The nose of a driverless carrier needs a skin that wraps round its front and both sides. It is 1,500 mm wide outside, starts at the nose plane and runs back 353 mm; the deck on top is 250 mm above the floor. Safety scanners in the front corners look out below it, through windows that reach up to 92 mm. On the right side wall, 743 mm from the middle, an antenna 45 mm across stands 15 mm proud, 275 mm behind the nose and 140 mm up. On both side walls a corner block stands 20 mm proud, from 138 to 226 mm behind the nose and up to 118 mm. The front carries two 22 mm devices at 488 and 427 mm right of the middle and a 16 mm socket at 388 mm, all 170 mm up. A frame around them has four 3.5 mm screws, 184 x 92 mm apart, centred 448 mm right and 161 mm up. People brush past it. Twenty a year.

One strip of 3 mm S235, laser-cut flat with all its holes and then rolled at two corners, makes the whole skin without a seam at the front. The corners have a 50 mm outside radius, so a leg that brushes past meets no edge.

The lower edge is at 95 mm, 3 mm above the scanner windows, which makes the front 155 mm deep. The sides can't keep that depth: the skin lies 747 to 750 mm from the middle, the corner blocks on both sides reach 763 mm, and the antenna on the right 758 mm. From 125 mm behind the nose, 13 mm ahead of the blocks, only a 50 mm rim runs on, with its underside at 200 mm. A 31 mm bevel leads from the deep part to the rim.

The devices get holes of 22.3 and 16.2 mm, and the frame four of 4 mm. The open edges are broken before the skin is welded to the lid.

The model, in CadQuery:

```python
"""Fascia. The origin lies on the floor in the carrier's middle, 1795 mm behind the nose; +x is its left, +y runs back and z up."""

import cadquery as cq

SHEET = 3
HALF_WIDTH = 750
END_TOP = 250
SLOT_Z = 95
HOOD_Y = 1442
NOSE_Y = -1795
HOOD_RIM = 50
FASCIA_R, FASCIA_SIDE_Y, FASCIA_BEVEL = 50, -1670, 31
BEZEL_AT = (-448, 161)
BEZEL_SCREWS = (184, 92)
SPOT_X, KEY_X, SOCKET_X, DEVICE_Z = -488, -427, -388, 170
BUTTON_HOLE = 22.3
SOCKET_HOLE = 16.2


def grid(centre, pitch):
    return [(centre[0] + i * pitch[0] / 2, centre[1] + j * pitch[1] / 2) for i in (-1, 1) for j in (-1, 1)]


def rounded_block(inset):
    """Block between the sides, from the nose back to the hood, with its front corners rounded."""
    front = NOSE_Y + inset
    return (
        cq.Workplane("XY", origin=(0, front, SLOT_Z))
        .box(2 * (HALF_WIDTH - inset), -HOOD_Y - front, END_TOP - SLOT_Z, centered=(True, False, False))
        .edges("|Z and <Y")
        .fillet(FASCIA_R - inset)
    )


rim = END_TOP - HOOD_RIM
fascia = rounded_block(0).cut(rounded_block(SHEET))

# along the sides only the rim runs on
below_rim = (
    cq.Workplane("YZ")
    .polyline([(FASCIA_SIDE_Y, 0), (0, 0), (0, rim), (FASCIA_SIDE_Y + FASCIA_BEVEL, rim), (FASCIA_SIDE_Y, rim - FASCIA_BEVEL)])
    .close()
    .extrude(HALF_WIDTH + 1, both=True)
)
fascia = fascia.cut(below_rim)

face = cq.Workplane("XZ", origin=(0, NOSE_Y, 0))
fascia = (
    fascia.copyWorkplane(face)
    .pushPoints([(SPOT_X, DEVICE_Z), (KEY_X, DEVICE_Z)])
    .hole(BUTTON_HOLE, SHEET)
    .pushPoints([(SOCKET_X, DEVICE_Z)])
    .hole(SOCKET_HOLE, SHEET)
    .pushPoints(grid(BEZEL_AT, BEZEL_SCREWS))
    .hole(4, SHEET)
)

result = fascia
```
